Cover of a desktop keyboard; 50,000 a year.
- Datum: middle of the case's outline, at the height of the board's top face, Z up, Y rear. The board itself runs from Y −77.5 to 67.8.
- Tray: outline 404 × 179, R7, at Z 3; lip 1 thick, 1.5 high, 1.4 inside the outline.
- Key fields, in 19.05 mm units right and forward from (−185.7, 67.8): row 0–1 at 0–1, 1.27–5.27, 5.54–9.54, 9.81–13.81; main 0–15 × 2–7, less 14–15 × 5–7 and 13–14 × 6–7; arrows 14.25–15.25 × 5.25–6.25 and 13.25–16.25 × 6.25–7.25; right 15.5–19.5 × 0–7, less 15.5–16.5 × 6–7.
- Caps stand 0.475 inside their fields; skirts at Z 10.6, pressed 6.6.
- Screws 2.9 mm, tips at Z 9.6: X ±50, ±193 at Y −73, 40.5; X 0, ±120 at Y 78.5.
- Lamps 3 mm: X 86.6, 93.9, 101.2, Y 52.8; label 23 × 20 × 0.25 at (93.9, 58.3).
- Lead's relief: hold down at (75.3, 78.5, −6).
- 50 N leaning between fields.

The deck is mostly holes, yet it has to take a leaning hand without pinching a cap. I mould it in ABS, 2.4 mm thick, with a straight pull.

The deck's top is at Z 12.5, so it hides the skirts. Openings stand 0.4 mm outside the key fields, which leaves caps about 0.9 mm. Collars 2.2 mm thick run down to Z 7.5 and stiffen the edges; round the arrows they merge into solid bars about 3.9 mm wide. Eleven props of thin crossed ribs carry deck and bars on the board. A twelfth reaches down to Z −6 and keeps the lead's relief in place.

Screw bosses are 5.8 mm with a 2.3 mm pilot for thread-forming screws, cored to the deck's inner face at Z 10.1, 0.5 mm beyond the tips.

The lip enters a groove with 0.2 mm of play. The label lies in a 0.5 mm recess over three 2.5 mm windows. The front edge is bevelled by 14 degrees.

CAD program (FreeCAD, mm):

```python
"""Top case."""

import math

import FreeCAD as App
import Part
from FreeCAD import Vector

U = 19.05
GRID_LEFT, GRID_REAR = -9.75 * U, 67.8
GROUP_GAP = 0.27  # between the groups of the function row, in units
F1, F5, F9 = (1 + GROUP_GAP + k * (4 + GROUP_GAP) for k in range(3))
CASE_W, CASE_D, CASE_R = 404, 179, 7
WALL, DRAFT, RIB_DRAFT, EDGE_R = 2.4, 2, 0.75, 3
DECK_Z, SEAM_Z = 12.5, 3  # heights over the board
BEVEL_W, BEVEL_ANGLE, CREASE_R = 14, 14, 5
KEY_GAP, OPENING_R, OPENING_EDGE, COLLAR_T, COLLAR_Z = 0.4, 0.6, 0.4, 2.2, 7.5
LIP_T = 1
LIP_H = 1.5
PLAY = 0.2
FRONT_Y, BAND_Y, STRIP_X = -73, 40.5, 105  # the deck ahead of the keys, behind the number row and beside the number pad
BAY_RIGHT = 74
BAY_Y = 78.5
BAY_Z = -6
BOARD_SCREWS = [(x, y) for x in (-193, -50, 50, 193) for y in (FRONT_Y, BAND_Y)]  # they clamp the board between the halves
REAR_SCREWS = [(x, BAY_Y) for x in (-120, 0, 120)]
SCREWS = BOARD_SCREWS + REAR_SCREWS
SCREW_D = 2.9
BOSS_D = 5.8
PILOT_D = 2.3
PROP_W, BAR_PROP_W = 6, 3.5  # props carry the deck, and the bars round the arrows, on the board
PROPS = [(x, BAND_Y) for x in (-126, -88, 12, STRIP_X)] + [(STRIP_X, y) for y in (6, -13)]
BAR_PROPS = [(14.125, 5.125), *[(across, 6.125) for across in (13.125, 14.125, 15.375, 16.375)]]  # at the bars' corners, in units
RIB_T = 1.1
LABEL_W = 23
LABEL_D = 20
LABEL_R = 1
RECESS = 0.5
LABEL_X, LABEL_Y = GRID_LEFT + 14.68 * U, GRID_REAR - U / 2
LAMP_PITCH, LAMP_AHEAD, WINDOW_D = 7.3, 5.5, 2.5
LAMPS = [(LABEL_X + k * LAMP_PITCH, LABEL_Y - LAMP_AHEAD) for k in (-1, 0, 1)]
RELIEF_X = BAY_RIGHT + WALL / 2 + 0.1
OPENINGS = [  # corners in units
    *[[(a, 0), (a, 1), (b, 1), (b, 0)] for a, b in ((0, 1), (F1, F1 + 4), (F5, F5 + 4), (F9, F9 + 4))],
    [(0, 2), (0, 7), (13, 7), (13, 6), (14, 6), (14, 5), (15, 5), (15, 2)],
    [(14.25, 5.25), (14.25, 6.25), (13.25, 6.25), (13.25, 7.25), (16.25, 7.25), (16.25, 6.25), (15.25, 6.25), (15.25, 5.25)],
    [(15.5, 0), (15.5, 6), (16.5, 6), (16.5, 7), (19.5, 7), (19.5, 0)]]
CREASE = App.Placement(  # the front bevel
    Vector(0, BEVEL_W - CASE_D / 2, DECK_Z),
    App.Rotation(Vector(1, 0, 0), BEVEL_ANGLE))


def grid(across, down):
    return Vector(GRID_LEFT + across * U, GRID_REAR - down * U, 0)


def rib_growth(height):
    """How far the draft moves a rib's side out over a height."""
    return height * math.tan(math.radians(RIB_DRAFT))


def rectangle(width, depth, z):
    """The corners of a centred rectangle, counterclockwise."""
    x, y = width / 2, depth / 2
    return [Vector(-x, -y, z), Vector(x, -y, z), Vector(x, y, z), Vector(-x, y, z)]


def outline(corners, margin, radius, growth=0, rise=0):
    """A right-angled outline, moved out by a margin and rounded, then grown and raised."""
    arcs = []
    for k, corner in enumerate(corners):
        arrive = (corner - corners[k - 1]).normalize()
        leave = (corners[(k + 1) % len(corners)] - corner).normalize()
        turn = arrive.cross(leave).z  # 1 to the left, -1 to the right
        center = corner + (arrive - leave) * (turn * margin - radius) + Vector(0, 0, rise)
        circle = Part.Circle(center, Vector(0, 0, turn), radius + turn * growth)
        circle.XAxis = leave * -1
        arcs.append(circle.toShape(0, math.pi / 2))
    edges = []
    for arc, following in zip(arcs, arcs[1:] + arcs[:1]):
        edges += [arc, Part.makeLine(arc.Vertexes[1].Point, following.Vertexes[0].Point)]
    return Part.Wire(edges)


def drafted(corners, margin, radius, height, growth):
    """A solid on a rounded outline that grows over its height."""
    lower = outline(corners, margin, radius)
    upper = outline(corners, margin, radius, growth, height)
    return Part.makeLoft([lower, upper], True, True)


def rounded(width, depth, radius, z):
    return Part.Face(outline(rectangle(width, depth, z), 0, radius))


def over_bevel(inset):
    """The space over the front bevel, from an inset under it."""
    space = Part.makeBox(2 * CASE_W, 2 * CASE_D, 20, Vector(-CASE_W, -CASE_D, -inset))
    space.Placement = CREASE
    return space


def top_form(inset):
    """The top case as a solid, inset from its outside."""
    height = DECK_Z - SEAM_Z - inset
    corners = rectangle(CASE_W - 2 * inset, CASE_D - 2 * inset, SEAM_Z)
    form = drafted(corners, 0, CASE_R - inset, height, -height * math.tan(math.radians(DRAFT)))
    form = form.cut(over_bevel(inset))
    deck = max(form.Faces, key=lambda face: face.CenterOfMass.z)
    crease = min(deck.Edges, key=lambda edge: edge.CenterOfMass.y)
    form = form.makeFillet(CREASE_R - inset, [crease])
    tops = sorted(form.Faces, key=lambda face: face.CenterOfMass.z)[-3:]  # bevel, crease and deck
    edges = [edge for face in tops for edge in face.Edges]
    rim = [edge for edge in edges if sum(edge.isSame(other) for other in edges) == 1]
    return form.makeFillet(EDGE_R - inset, rim)


def key_openings(margin):
    """The seven openings, from the collars' lower edge up through the deck."""
    height = DECK_Z - COLLAR_Z + 1
    openings = []
    for corners in OPENINGS:
        points = [grid(*corner) + Vector(0, 0, COLLAR_Z) for corner in corners]
        openings.append(drafted(points, KEY_GAP + margin, OPENING_R, height, rib_growth(height)))
    return openings


def prop(width, height):
    """A prop: two crossed ribs."""
    growth = 2 * rib_growth(height)
    lower = rectangle(width, RIB_T, 0)
    upper = rectangle(width + growth, RIB_T + growth, height)
    rib = Part.makeLoft([Part.makePolygon(points + points[:1]) for points in (lower, upper)], True, True)
    return rib.fuse(rib.rotated(Vector(0, 0, 0), Vector(0, 0, 1), 90))


parts = key_openings(COLLAR_T)  # collars round the openings, screw bosses and props
for x, y in SCREWS:
    parts.append(Part.makeCone(BOSS_D / 2, BOSS_D / 2 + rib_growth(DECK_Z), DECK_Z, Vector(x, y, 0)))
for x, y in PROPS:
    parts.append(prop(PROP_W, DECK_Z).translated(Vector(x, y, 0)))
for corner in BAR_PROPS:
    parts.append(prop(BAR_PROP_W, DECK_Z).translated(grid(*corner)))
# this prop holds the strain relief down in its slot
parts.append(prop(PROP_W, DECK_Z - BAY_Z).translated(Vector(RELIEF_X, BAY_Y, BAY_Z)))
case = parts[0].multiFuse(parts[1:]).removeSplitter()

# screw holes, from below
sink_r = (SCREW_D + 0.2) / 2
for x, y in SCREWS:
    pilot = Part.makeCylinder(PILOT_D / 2, DECK_Z, Vector(x, y, 0))
    sink = Part.makeCone(sink_r, 0, sink_r / math.tan(math.radians(30)), Vector(x, y, 0))
    case = case.cut(pilot.fuse(sink))

# trim to the middle of the deck, then add the shell
case = case.cut(over_bevel(WALL / 2))
case = case.cut(Part.makeBox(2 * CASE_W, 2 * CASE_D, 20, Vector(-CASE_W, -CASE_D, DECK_Z - WALL / 2)))
case = case.fuse(top_form(0).cut(top_form(WALL)))
case = case.cut(key_openings(0))
deck = max(case.Faces, key=lambda face: face.CenterOfMass.z)
opening_edges = [edge for wire in deck.Wires if not wire.isSame(deck.OuterWire) for edge in wire.Edges]
case = case.makeFillet(OPENING_EDGE, opening_edges)

# room for the lip
inset = WALL - LIP_T - PLAY
room = Vector(0, 0, LIP_H + PLAY)
lip = rounded(CASE_W - 2 * inset, CASE_D - 2 * inset, CASE_R - inset, SEAM_Z).extrude(room)
lip = lip.cut(rounded(CASE_W - 2 * WALL - 1, CASE_D - 2 * WALL - 1, CASE_R - WALL, SEAM_Z).extrude(room))
case = case.cut(lip)

# label recess and lamp windows
label = rounded(LABEL_W + 2 * PLAY, LABEL_D + 2 * PLAY, LABEL_R + PLAY, DECK_Z).extrude(Vector(0, 0, -RECESS))
case = case.cut(label.translated(Vector(LABEL_X, LABEL_Y, 0)))
for x, y in LAMPS:
    case = case.cut(Part.makeCylinder(WINDOW_D / 2, WALL + 0.1, Vector(x, y, DECK_Z), Vector(0, 0, -1)))

result = case
Part.show(result)
```
